On the side away from its reducer, a robot's swinging wrist housing needs a fixed pivot on the aluminium fork. A drive tube runs through the middle of that pivot.

Datum: the fork's seat plane, z outward, on the pitch axis.
- Fork: 96 mm bore, right through a wall 16 thick; flat seat 156 across; eight M6 threads on a 132 circle.
- Swing housing: carries a bearing 80 × 110 × 16 from z = −37 to −21. The pivot must enter from outside and let the inner ring slide.
- Drive tube, 34 mm thick: bearings 30 × 55 × 13 starting at z = −96, and 35 × 62 × 14 ending at z = +8.
- A belt pulley runs from z = +16 outward.

Load on the 80 mm bearing: 4 kN, 8 kN in a hard stop. Oil inside. One per robot, 400 a year.

One hollow steel part carries all three bearings. Journal, pilot and the inner bearing's seat are turned in one chucking and the outer seat is trued to them, so the drive tube runs true to the pitch axis. The material is 42CrMo4, because a ring slides on the journal and the wall round the inner bearing is only 7.5 mm.

From the inside outward:
- A 70 mm barrel passes freely through the 80 mm ring.
- The journal measures 79.97 mm from z = −39 to −20. Its shoulder stands 1 mm off the ring, so the bearing floats and the reducer alone locates the housing.
- The pilot is 96 mm and 19 long, so it stands 3 mm out of the fork's wall on the inside.
- The flange is 150 mm and 8 thick. With 6 mm screw heads it ends at z = 14, which leaves 2 mm to the pulley.

Inside, the seats for the 55 and 62 mm rings are shoulders at the two ends of a 48 mm bore, which clears the tube by 7 mm all round. Eight 6.6 mm holes are drilled in a jig.

The 80 mm bearing has its own seals, but its inner ring slides on the journal with 0.03 mm of play, and oil would creep out through that gap. So the journal has a groove 75.2 mm across and 4 wide, from z = −31 to −27, for an O-ring 75 × 3. The ring's bore squeezes the cord by 0.6 mm, and the ring still rests on 6 mm of journal to each side of the groove.

CAD program (FreeCAD, mm):

```python
"""Trunnion."""

import math

import FreeCAD as App
import Part
from FreeCAD import Vector

PLAY = 0.06
SEAT_GRIP = 0.024  # off a bearing's seat in light alloy; the two seats in this steel part take half of it
FLOAT = 1
CLEAR = {3: 3.4, 4: 4.5, 5: 5.5, 6: 6.6, 8: 9, 10: 11, 12: 13.5, 16: 17.5, 20: 22, 24: 26}
TRUNNION_PILOT, TRUNNION_CIRCLE, SWING_SIDE = 96, 132, -133
CHEEK_FLOOR = -154
BEVEL_BACK = 58


def polar(r, angle):
    return r * math.cos(math.radians(angle)), r * math.sin(math.radians(angle))


def turned(points):
    """Revolves a half section of (radius, height) about the z axis."""
    corners = [Vector(r, 0, z) for r, z in points]
    section = Part.Face(Part.makePolygon(corners + corners[:1]))
    return section.revolve(Vector(0, 0, 0), Vector(0, 0, 1), 360)


LEAD_IN = 0.8

TRUNNION_HOLES = [polar(TRUNNION_CIRCLE / 2, 360 * k / 8) for k in range(8)]


def lathed(outer, inner):
    """A turned body from its outside and its bore, both as (radius, z) with z rising."""
    return turned([*outer, *inner[::-1]])


def groove(d, z0, z1, out):
    return turned([(d / 2, z0), (out / 2, z0), (out / 2, z1), (d / 2, z1)])


def spigot(d, deep, play=PLAY):
    return [((d - play) / 2 - LEAD_IN, -deep), ((d - play) / 2, LEAD_IN - deep), ((d - play) / 2, 0)]


TRUNNION_DEEP = -CHEEK_FLOOR - BEVEL_BACK
BLOCK_FLANGE = 8
JOURNAL, JOURNAL_START = (80 - PLAY / 2) / 2, CHEEK_FLOOR - SWING_SIDE + FLOAT
JOURNAL_GROOVE = 80 - 4.8, JOURNAL_START - 11, JOURNAL_START - 7  # for an O-ring 75 x 3, under the middle of the sliding ring
INNER_SEAT, OUTER_SEAT = (55 - SEAT_GRIP / 2) / 2, (62 - SEAT_GRIP / 2) / 2
TRUNNION = (
    [(34, -TRUNNION_DEEP), (35, 1 - TRUNNION_DEEP), (35, JOURNAL_START - 24), (JOURNAL, JOURNAL_START - 19), (JOURNAL, JOURNAL_START), (44, JOURNAL_START), (44, -19), *spigot(TRUNNION_PILOT, 19),
     (75, 0), (75, BLOCK_FLANGE - 1), (74, BLOCK_FLANGE)],
    [(28.3, -TRUNNION_DEEP), (INNER_SEAT, 0.8 - TRUNNION_DEEP), (INNER_SEAT, 13 - TRUNNION_DEEP), (24, 13 - TRUNNION_DEEP), (24, BLOCK_FLANGE - 14),
     (OUTER_SEAT, BLOCK_FLANGE - 14), (OUTER_SEAT, BLOCK_FLANGE - 0.8), (31.8, BLOCK_FLANGE)],
)
# Screws
TRUNNION_CUTS = [Part.makeCylinder(CLEAR[6] / 2, BLOCK_FLANGE + 2, Vector(x, y, -1)) for x, y in TRUNNION_HOLES]

trunnion = lathed(*TRUNNION)
trunnion = trunnion.cut(groove(*JOURNAL_GROOVE, 80))
trunnion = trunnion.cut(TRUNNION_CUTS)

result = trunnion
Part.show(result)
```
